Each of three forks in an oil-splashed gearbox is an 8 mm steel plate, and needs a guide that keeps it square while it slides up to 22 mm along a fixed, ground 16 mm rail. In the worst case a cylinder pulls with 3.7 kN, 46 mm from the rail, on a gear that is stuck 102 mm from the rail on the same side; the gearbox wall leaves 26.7 mm beyond the plate's middle at the end of travel. The plate can be bored to suit the guide, and with three such forks in each machine 900 guides are needed a year.

The pull and the stuck gear are 56 mm apart, so they tip the fork with 3,700 × 0.056 = 207 N m. Only length resists that. I make the hub 50 long and centre it on the plate, which leaves 1.7 mm to the wall.

The end forces act about 33 mm apart, so each is 6.2 kN. Over half the length of a 16 mm bore that averages 16 MPa, with about twice that at the ends, which slow sliding in oil will bear.

The outside is 25 mm. That gives a 4.5 mm wall, thick enough to weld to the plate without burning through. S355 welds readily, and the blank is just a piece sawn from round bar. I drill and ream the 16 mm bore after welding, because the heat would pull a finished bore out of round and out of square.

CAD program (FreeCAD, mm):

```python
"""Fork hub. z = 0 is one end; the middle of the fork's plate lies at z = 25."""

import FreeCAD as App
import Part
from FreeCAD import Vector

FORK_HUB = (25, 50)
SHIFT_RAIL_D = 16


def make_ring(bore, outside, high):
    """A plain ring that stands on z = 0."""
    return Part.makeCylinder(outside / 2, high).cut(Part.makeCylinder(bore / 2, high))


result = make_ring(SHIFT_RAIL_D, *FORK_HUB)
Part.show(result)
```
